A quarter-turn lock on a control cabinet's door needs a cam that catches the cabinet's lip and pulls the door onto its foam seal. 20 a year.

Datum: the lock's axis, and the plane of the lip's back face when the door is fully shut. The lock ends in an 8 mm square stub, which runs 2.8 mm inward from that plane and has an M5 thread for a button screw with a 9.5 mm head. The lip's edge is 25 mm from the axis; behind it the cabinet's wall begins at 48 mm. On the side to which the lower lock's cam opens, the 11 mm thick mains cable runs along the door at the cam's depth, and its middle comes down to 10 mm above the axis.

A light push brings the door to 7.5 mm from shut; from there the cam must pull it in. Shut, it pushes back with about 70 N on each lock (an estimate). The cam turns 90 degrees, counterclockwise to shut as seen from outside. It will be used daily and rubs on painted steel.

The cam is a lever with a ramp. It is laser-cut from 3 mm 304 sheet with one fold, and bare stainless has no coating to rub off.

The arm is 16 mm wide and reaches 38 mm from the axis, so it laps 13 mm behind the lip. A square hole of 8.1 mm fits the stub. The sheet is 0.2 mm thicker than the stub is long, so the M5 screw clamps it.

On its leading side a 24 mm long wing is folded away from the lip and drops 9 mm. That is more than the 7.5 mm by which the door still stands out, so the wing slips behind the lip first and draws the door in as it turns. The wing's corner sweeps about 45 mm from the axis, inside the wall's 48.

Beside the square hole 7.9 mm of width is left. 70 N at 27.5 mm gives about 160 MPa there, below the steel's yield.

The lower lock's cam does not clear the mains cable at the brief's height. Turned open, its arm lies level with its edge 8 mm above the axis, and would press about 2.5 mm into the cable, which at the arm's tip is still about 1 mm above its lowest, and which stays live with the isolator off. Nothing near the lock holds the cable up, so a slimmer arm would not surely clear it either. The designer of the door's wiring is therefore asked to raise the cable by 10 mm, and to hold it there in a stand-off clip glued to the door 60 mm to the side of the axis, beyond the cam's sweep. The cable's middle then runs 20 mm above the axis, which leaves 20 - 5.5 - 8 = 6.5 mm between cable and arm. The lower cam is fitted only once that clip holds the cable.

The part in FreeCAD (millimetres):

```python
"""Lock cam. Its wing runs up behind the cabinet's lip, and draws the door onto the seal.

The lock's axis is z, which points out of the cabinet; the face at z = 3 lies on the lip's back.
"""

import math

import FreeCAD as App
import Part
from FreeCAD import Vector


def both(half):
    return -half, half


def block(x, y, z):
    """A box between two values on each axis."""
    return Part.makeBox(max(x) - min(x), max(y) - min(y), max(z) - min(z), Vector(min(x), min(y), min(z)))


def folded(points, t, y, r=None):
    """The section at y of sheet folded down to the left along these three outer corners, the first leg level; the inner radius is one thickness unless given."""
    r = r or t
    start, corner, end = [Vector(px, y, pz) for px, pz in points]
    angle = math.atan2(corner.z - end.z, corner.x - end.x)
    centre = corner + Vector((r + t) * math.tan(angle / 2), 0, -(r + t))

    def normal(a):
        return Vector(-math.sin(a), 0, math.cos(a))

    outer = [centre + normal(a) * (r + t) for a in (0, angle / 2, angle)]
    inner = [centre + normal(a) * r for a in (0, angle / 2, angle)]
    inner_start = start - normal(0) * t
    inner_end = end - normal(angle) * t
    edges = [
        Part.LineSegment(start, outer[0]).toShape(),
        Part.Arc(*outer).toShape(),
        Part.LineSegment(outer[2], end).toShape(),
        Part.LineSegment(end, inner_end).toShape(),
        Part.LineSegment(inner_end, inner[2]).toShape(),
        Part.Arc(*reversed(inner)).toShape(),
        Part.LineSegment(inner[0], inner_start).toShape(),
        Part.LineSegment(inner_start, start).toShape(),
    ]
    return Part.Face(Part.Wire(edges))


piece = block(both(8), (-10, 38), (0, 3))
piece = piece.makeFillet(4, [e for e in piece.Edges if e.BoundBox.ZLength > 2.9 and (e.CenterOfMass.y < 0 or e.CenterOfMass.x > 0)])
wing = folded([(0, 3), (-10, 3), (-23, -6)], 3, 14).extrude(Vector(0, 24, 0))
piece = piece.fuse(wing).removeSplitter()
piece = piece.cut(block(both(4.05), both(4.05), (0, 3)))

result = piece
Part.show(result)
```
